Datum for this job: the elbow axis at the middle of a small robot's left forearm; x outward, y back, z up, in mm.

The forearm carries the elbow servo, 35.8×19.6×23. Its lid is at x 12.5 facing outward, its output is on the axis and its long end points down. It has M2 holes in its inner face at y ±7.5, z −23.7. A 6 mm boss with the lead stands 5 out of that face.

The upper arm grips the joint from both sides. Its outer cheek has a radius of 10.5 and spans x 13 to 21.3; its inner cheek starts at x −13. A bridge joins them 15 above the axis. The elbow bends forward by 0 to 100°.

The arm ends in a closed fist with its knuckles 66 below the axis. It carries 30 g taped on, and in a forward fall it can hit the table first. One a year, for indoor use.

No wrist is asked for, so forearm and fist are one PLA print, laid on the inner side with the layers along the arm. The weight in the hand is a small load: 0.03 × 9.81 × 0.066 = 0.02 N·m. A fall loads the arm far more. It can push the elbow servo to its stall torque of 0.49 N·m, which is 0.49 / 0.066 = 7.4 N at the knuckles. The arm then levers on the servo's lower end, 40 mm above the knuckles, and the servo's upper end presses on the back wall 33 mm higher, with 7.4 × 40 / 33 = 9 N. That is 13 mm above the guard, where the wall is 25 mm wide and 1.6 mm thick: 9 × 13 × 6 / (25 × 1.6²) = 11 MPa, against about 50 for PLA. Thin walls are enough for that: about 1.6 mm in front of the servo too, beside a window that leaves most of its front open. A sharp blow can exceed the stall torque, so look for cracks round the servo after a fall, and print the arm again if there are any.

The servo's boss sticks out sideways, so the servo can't go straight into a closed pocket. It slides down from the top instead, with the boss in an open slot 6.6 mm wide. Two countersunk M2 screws through the 2 mm inner floor hold it.

The upper corners are rounded to a radius of 14 mm, 1 mm clear of the bridge. The outer side is relieved to 11.3 mm round the upper arm's cheek. Below that, a sloping guard runs down over the back of the hand.

The fist is hollow to save weight and opens into the servo's pocket. About 5 mm of material remains below the hollow, at the knuckles.

The part in FreeCAD (millimetres):

```python
"""Left forearm."""

import math
import FreeCAD as App
import Part
from FreeCAD import Vector

X = Vector(1, 0, 0)
SERVO_L = 35.8
SERVO_W = 19.6
SERVO_H = 23
NOSE = SERVO_W / 2
TAIL = SERVO_L - NOSE
BOSS_D = 6
CORNER_IN = 2.3
TAIL_HOLES = [(TAIL - CORNER_IN, k * (NOSE - CORNER_IN)) for k in (1, -1)]
WALL = 1.6
FLOOR = 2
FIT = 0.2
CUP = NOSE + FIT + WALL  # half the width of a wall round a servo
CLEAR_D = 2.3
SINK_D = 4.5
FACE = (SERVO_H + FLOOR) / 2  # a servo's top face, from the middle of its fork
ELBOW_R = 10.5
ELBOW_BRIDGE = (15, 20.7)
WRIST_Z, WINDOW_X, WINDOW_STEP = -38, -5, (1.5, 4.5)
GUARD_ROWS = [(-6, 20.5, 11.6), (-22, 21.5, 13), (WRIST_Z, 21.2, 13), (-56, 18.6, 10.5)]  # z, outer face, back
FINGER_LUMP = ((7.5, 1, -51.5), (23, 31, 29))  # centre, size
THUMB_LUMP = ((-6.3, -1, -48.5), (12.2, 24, 23))
HAND_HOLLOW = [(WRIST_Z + FLOOR, -8.5, 12.5, -8, 8, 2), (-61, 0.5, 12.5, -7, 8, 2)]  # floor, x from, x to, y from, y to, radius


def block(x, y, z):
    """A rectangular pad or pocket between the given limits."""
    return Part.makeBox(x[1] - x[0], y[1] - y[0], z[1] - z[0], Vector(x[0], y[0], z[0]))


def both(half):
    return -half, half


def prism(points, along):
    """A straight-sided solid on a polygon."""
    return Part.Face(Part.makePolygon(points + points[:1])).extrude(along)


def rounded(corners):
    """A closed outline through (corner, radius) pairs, each corner rounded off."""
    arcs = []
    for i, (corner, radius) in enumerate(corners):
        before = (corners[i - 1][0] - corner).normalize()
        after = (corners[(i + 1) % len(corners)][0] - corner).normalize()
        middle = (before + after).normalize()
        half = before.getAngle(after) / 2
        reach = radius / math.tan(half)
        arcs.append((
            corner + before * reach,
            corner + middle * (radius / math.sin(half) - radius),
            corner + after * reach,
        ))
    edges = []
    for arc, following in zip(arcs, arcs[1:] + arcs[:1]):
        edges.append(Part.Arc(*arc).toShape())
        edges.append(Part.LineSegment(arc[2], following[0]).toShape())
    return Part.Wire(edges)


def plan(z, x0, x1, y0, y1, radius):
    return rounded([(Vector(x, y, z), radius) for x, y in ((x0, y0), (x1, y0), (x1, y1), (x0, y1))])


def skin(sections):
    """A smooth solid through the sections of a limb."""
    return Part.makeLoft(sections, True, False, False, 8)


def lump(centre, size):
    """A pillow-shaped lump of the fist, along y."""
    sections = []
    for along, share in ((-1, 0.3), (-0.94, 0.6), (-0.78, 0.85), (-0.5, 0.98), (0, 1), (0.5, 0.98), (0.78, 0.85), (0.94, 0.6), (1, 0.3)):
        w, h = size[0] * share / 2, size[2] * share / 2
        middle = Vector(*centre) + Vector(0, along * size[1] / 2, 0)
        corners = ((-w, -h), (w, -h), (w, h), (-w, h))
        sections.append(rounded([(middle + Vector(x, 0, z), 0.8 * min(w, h)) for x, z in corners]))
    return skin(sections)


def sunk_hole(y, z, depth, access):
    """A countersunk screw hole through the servo's floor, sunk from the outside."""
    steps = [(0, -depth), (CLEAR_D, -depth), (CLEAR_D, (CLEAR_D - SINK_D) / 2), (SINK_D, 0), (SINK_D + FIT, 0), (SINK_D + FIT, access), (0, access)]
    points = [Vector(-FACE - out, y + d / 2, z) for d, out in steps]
    profile = Part.Face(Part.makePolygon(points + points[:1]))
    return profile.revolve(Vector(-FACE, y, z), X, 360)


def guard(z, outer, back):
    """The forearm across: a flat front, and a guard that slopes away to the outside."""
    corners = [((-FACE, -CUP), 1.5), ((FACE + 0.6, -CUP), 2), ((outer, -2), 12), ((outer, back), 5), ((-FACE, back), 2)]
    return rounded([(Vector(x, y, z), radius) for (x, y), radius in corners])


def make_left_forearm():
    """The elbow servo slides in from the top; the hollow fist is one piece with it."""
    clear = ELBOW_R + 0.8
    arm = skin([guard(NOSE, *GUARD_ROWS[0][1:])] + [guard(*row) for row in GUARD_ROWS])

    # room for the upper arm's cheek, as the elbow bends
    outline = [(9, -6), (20, -6), (20, 20), (-20, 20), (-20, -clear - 3.6), (2, 0.2 - clear)]
    cheek = prism([Vector(FACE - 0.1, y, z) for y, z in outline], X * 12)
    cheek = cheek.fuse(Part.makeCylinder(clear, 12, Vector(FACE - 0.1, 0, 0), X)).removeSplitter()
    arm = arm.cut(cheek)

    # the upper corners are rounded off
    corners = block(both(20), both(20), (4, 16))
    corners = corners.cut(Part.makeCylinder(ELBOW_BRIDGE[0] - 1, 40, Vector(-20, 0, 0), X))
    arm = arm.cut(corners)

    # below the wrist only the guard runs on, over the back of the hand
    outline = [(-20, WRIST_Z), (FACE, WRIST_Z), (FACE + 4.5, -60), (-20, -60)]
    arm = arm.cut(prism([Vector(x, -20, z) for x, z in outline], Vector(0, 40, 0)))

    arm = arm.cut(block((FLOOR - FACE, FACE + FIT), both(NOSE + FIT), (-TAIL - FIT, 12)))
    arm = arm.cut(block((WINDOW_X, FACE + FIT - WINDOW_STEP[0]), (-20, 0), (0.5 - TAIL, 12)))  # window, stepped at its outer lower corner
    arm = arm.cut(block((WINDOW_X, FACE + FIT), (-20, 0), (0.5 - TAIL + WINDOW_STEP[1], 12)))

    # slot for the servo's boss
    r = (BOSS_D + 0.6) / 2
    end = Part.Arc(Vector(0, -r, 0), Vector(0, 0, -r), Vector(0, r, 0)).toShape()
    sides = Part.makePolygon([Vector(0, r, 0), Vector(0, r, 20), Vector(0, -r, 20), Vector(0, -r, 0)])
    arm = arm.cut(Part.Face(Part.Wire([end] + sides.Edges)).extrude(X * -20))

    for down, y in TAIL_HOLES:
        arm = arm.cut(sunk_hole(y, -down, FLOOR, 2))
    arm = arm.removeSplitter()

    arm = arm.fuse(lump(*FINGER_LUMP)).removeSplitter()
    arm = arm.fuse(lump(*THUMB_LUMP)).removeSplitter()
    for floor, *size in HAND_HOLLOW:
        arm = arm.cut(Part.Face(plan(floor, *size)).extrude(Vector(0, 0, -TAIL - floor)))
    return arm.removeSplitter()


result = make_left_forearm()
Part.show(result)
```
